Two upright plates join the wing spars of a 6.5 kg model plane to the frame in its body. One shape must serve left and right. Coordinates are y aft and z up in the plane's frame, in mm.

- Main spar: 18 in diameter at (80, 214). Rear spar: 8 in diameter at (165, 212).
- Front bulkhead from y = 20 to 23 and rear one from 245 to 248, both slotted at z = 128 to 148 and 172 to 190.
- Floor, 3 thick, at z = 104, with tabs at y = 36 to 66 and 126 to 156.
- Electronics deck, 3 thick, glued on at z = 228, slotted from y = 45 to 75; it ends at y = 141.
- Parachute box: its rim rests at z = 250, from y = 143 to 230.
- Right side only: a power socket, 22.5 x 11.5, at (205, 160), with two M3 screws 32 apart along y.
- Wing leads cross near (104, 211).
- Worst load: the parachute pulls the main spar up with 385 N, shared by both plates.
- Quantity: 2,000 a year.

Everything this plate does lies in one plane, so it is laser-cut from 3 mm plywood. Tabs at both ends and on top drop into the neighbours' slots and square the frame while the glue sets.

The spar holes are only 0.1 mm over the tubes, for a thin glue line. The critical place is the strip above the main spar, 5 mm high under the deck. Half of 385 N on two sections of 5 x 3 mm gives 6.4 MPa in shear, which birch plywood carries but without much to spare. The deck glued on top shares that load.

Below the spar there is wood to spare, so two windows with 14 mm corners lighten the plate, and the nearer one stays 21 mm under the spar's hole. A third window passes the wing leads. The top edge steps up to z = 250 to carry the box's rim. Both plates get the socket's hole and its blind-nut holes, though only the right one uses them: that keeps one cutting file and one part.

CAD program (CadQuery, mm):

```python
"""Side plate, drawn flat: x here is the plane's y (aft), and y here is its z (up)."""

import cadquery as cq

PLY = 3
PLAY = 0.1  # on each side of a straight-sided seat; half as much round a spar
BLIND_NUT_HOLE = 4.4
FRONT_FRAME = 20
REAR_FRAME = 245
FLOOR = 104
TOP_DECK = 228
BOX_RIM = 250
FLOOR_BACK = 170
SIDE_TABS = [(128, 148), (172, 190)]
FLOOR_TABS = [(36, 66), (126, 156)]
TOP_TAB = (45, 75)
XT90 = (22.5, 25, 11.5)
KEY_AT = (205, 160)
KEY_SCREWS = 16
BOX_FRONT = 143
BOX_BACK = 230
SPAR_Y = 80
SPAR_Z = 214
SPAR_D = 18
REAR_SPAR_Y = 165
REAR_SPAR_Z = 212
REAR_SPAR_D = 8
PLUG_Y = 104


def window(x0, x1, y0, y1, r=0):
    block = cq.Workplane("XY").box(x1 - x0, y1 - y0, PLY, centered=False).translate((x0, y0, 0))
    return block.edges("|Z").fillet(r) if r else block


def slot(x0, x1, y0, y1):
    return window(x0 - PLAY, x1 + PLAY, y0 - PLAY, y1 + PLAY)


def side_outline():
    front, back = FRONT_FRAME + PLY, REAR_FRAME
    return cq.Workplane("XY").polyline([(front, 98), (FLOOR_BACK, 98), (back, 118), (back, 240), (BOX_BACK, 240), (BOX_BACK, BOX_RIM),
                                        (BOX_FRONT, BOX_RIM), (BOX_FRONT, TOP_DECK), (front, TOP_DECK)]).close()


plate = side_outline().extrude(PLY)
for y in (FRONT_FRAME, REAR_FRAME):
    for tab in SIDE_TABS:
        plate = plate.union(window(y, y + PLY, *tab))
plate = plate.union(window(*TOP_TAB, TOP_DECK, TOP_DECK + PLY))

for tab in FLOOR_TABS:
    plate = plate.cut(slot(*tab, FLOOR, FLOOR + PLY))
for opening in (window(38, 122, 120, 184, 14), window(138, 176, 128, 188, 14), window(PLUG_Y - 9, PLUG_Y + 12, 200, 220, 5)):
    plate = plate.cut(opening)

key = cq.Workplane("XY", origin=(*KEY_AT, 0))
plate = plate.cut(key.rect(XT90[0] + 2 * PLAY, XT90[2] + 2 * PLAY).extrude(PLY))
plate = plate.cut(key.rarray(2 * KEY_SCREWS, 1, 2, 1).circle(BLIND_NUT_HOLE / 2).extrude(PLY))

for y, z, d in ((SPAR_Y, SPAR_Z, SPAR_D), (REAR_SPAR_Y, REAR_SPAR_Z, REAR_SPAR_D)):
    plate = plate.cut(cq.Workplane("XY").moveTo(y, z).circle(d / 2 + PLAY / 2).extrude(PLY))

result = plate
```
